We need 100 a year of this guard piece, which shields two neighbouring rotors of a small racing craft below blade height.

Datum: the craft's centre, x outward through the piece's middle, z 0 at its underside.

- Rotor axes at x 49.5, y ±49.5; propellers 63.5 across.
- Two closed upright frames, 5.5 thick, at y ±12.75. Their end posts fill x 65 to 71, with a notch 6.3 high to x 65.8. M2 screws enter from outside at z 3. The piece goes in through the frames.
- On each corner's diagonal it meets the next guard piece. Measured from the rotor's axis, an arm ends 34.35 out, where it is 17 wide; its lip lies at z 6, with an M2 screw for this piece 36.75 out and 5.5 to the side.
- A bumper's lug reaches in to 36.9 out, from 10.55 to 16.75 beside the diagonal, with an M2 screw at 13.5 and z 3 that goes 4.1 deep.
- 50 N inward on a lug.

The closed frames decide the shape: a stiff ring can't be threaded through them, so this is an open band that ends at both diagonals. It is PA12 printed in nylon powder, flat, with the layers along the band.

The band is 6 high for the notches and 4.5 wide, with its inner flats 34.5 mm from each rotor's axis, just outside the arm's end. Between the frames it is 5 wide, and 5.8 where it enters the notches. Shoulders at y ±15.65 fit over the frames' outer faces with 0.15 mm of play and place it sideways.

Each end is cut at 45 degrees across the band, so that the next piece overlaps it under the arm's lip. Beside it the outer face is cut back 2.1 mm for the bumper's lug. That would leave 2.4 mm for a screw that goes 4.1 deep, so I thicken the inside by 1.8 to get 4.2. All screws cut their own threads in 1.6 mm holes.

The part in CadQuery (millimetres):

```python
"""Lower end rail. The ribs are the upright frames."""

import math
import cadquery as cq

PILOT = 1.6
PLAY = 0.15
STACK = 25.5  # between the middles of the two frames
RIB_AT = STACK / 2
RIB_T = 5.5
RIB_END = 71
BAND = 6
RIB_OUT = RIB_AT + RIB_T / 2
RIB_BAY = RIB_END - BAND
MOTOR_AT = 49.5
MOTOR_R = MOTOR_AT * math.sqrt(2)  # 140 mm diagonal
GUARD_IN = 34.5
RAIL_W = 4.5
RAIL_H = 6
GUARD_OUT = GUARD_IN + RAIL_W
BRIDGE_IN, BRIDGE_OUT, BRIDGE_WAIST = 60, 65.8, 8  # the notch leaves 5.2 of the rib behind each rail
ELBOW_RISE, ELBOW_RUN = 1.1, 6.5  # the elbow round each rib is filled to 3.8 thick, 2.25 clear of the blades
BUMPER_W = 33.5
BUMPER_SCREW = 13.5
LUG_W = 6.2
LUG_DEEP = 2.1
GUSSET, GUSSET_FROM = 1.8, 9  # stiff rails need more hold for the bumper screws
SPLICE_R, SPLICE_SCREW = MOTOR_R + GUARD_IN + RAIL_W / 2, 5.5


def diagonal(out, across):
    """The point so far out along an arm from its motor, and so far across it toward +x."""
    return (MOTOR_AT + (out + across) / math.sqrt(2), MOTOR_AT + (out - across) / math.sqrt(2))


def rail_half():
    """Half a guard rail, from the middle of its bridge on +x round the rotor on +y to the joint behind the bumper."""
    tan = math.tan(math.radians(22.5))
    neck = RIB_OUT + PLAY
    outer = (MOTOR_AT + GUARD_OUT, MOTOR_AT - GUARD_OUT * tan)
    inner = (MOTOR_AT + GUARD_IN, MOTOR_AT - GUARD_IN * tan)
    elbow = [(inner[0] - inner[1] + neck + ELBOW_RUN, neck + ELBOW_RUN), (BRIDGE_IN, neck + ELBOW_RISE)]
    lug, floor = BUMPER_W / 2 - LUG_W - PLAY, GUARD_OUT - LUG_DEEP
    # Stiff rails can't be bent through the ribs, so they are joined behind each bumper
    # a scarf, which the arm's lip splices
    scarf = -RAIL_W / 2
    joint = [(floor, lug), (GUARD_OUT, lug), (GUARD_OUT, PLAY / 2 + scarf), (GUARD_IN, PLAY / 2 - scarf)]
    tip = joint[2]

    plan = [
        (BRIDGE_IN, 0),
        (RIB_BAY, 0),
        (RIB_BAY, BRIDGE_WAIST),
        (BRIDGE_OUT, BRIDGE_WAIST),
        (BRIDGE_OUT, neck),
        (outer[0] - outer[1] + neck, neck),
        outer,
        diagonal(floor, GUARD_OUT * math.sqrt(2) - floor),
        *[diagonal(*corner) for corner in joint],
        diagonal(GUARD_IN, GUSSET_FROM),
        diagonal(GUARD_IN - GUSSET, GUSSET_FROM + GUSSET),
        diagonal(GUARD_IN - GUSSET, GUARD_IN * tan + GUSSET),
        inner,
        *elbow,
    ]
    rail = cq.Workplane("XY").polyline(plan).close().extrude(RAIL_H)
    for corner, radius in ((outer, 1.2), (inner, 1.2), (elbow[1], 1.2), ((BRIDGE_OUT, neck), 0.8), (diagonal(*tip), 0.3)):
        rail = rail.edges(cq.selectors.NearestToPointSelector((*corner, RAIL_H / 2))).fillet(radius)

    rib_screw = (
        cq.Workplane("YZ", origin=(BRIDGE_OUT, RIB_AT, RAIL_H / 2))
        .circle(PILOT / 2)
        .extrude(6, both=True)
    )
    bumper_screw = (
        cq.Workplane(cq.Plane((*diagonal(floor, BUMPER_SCREW), RAIL_H / 2), (0, 0, 1), (1, 1, 0)))
        .circle(PILOT / 2)
        .extrude(6, both=True)
    )
    # for the arm's screw
    splice_screw = (
        cq.Workplane("XY")
        .center(*diagonal(SPLICE_R - MOTOR_R, SPLICE_SCREW))
        .circle(PILOT / 2)
        .extrude(RAIL_H)
    )
    return rail.cut(rib_screw).cut(bumper_screw).cut(splice_screw)


result = rail_half().mirror("XZ", union=True)
```
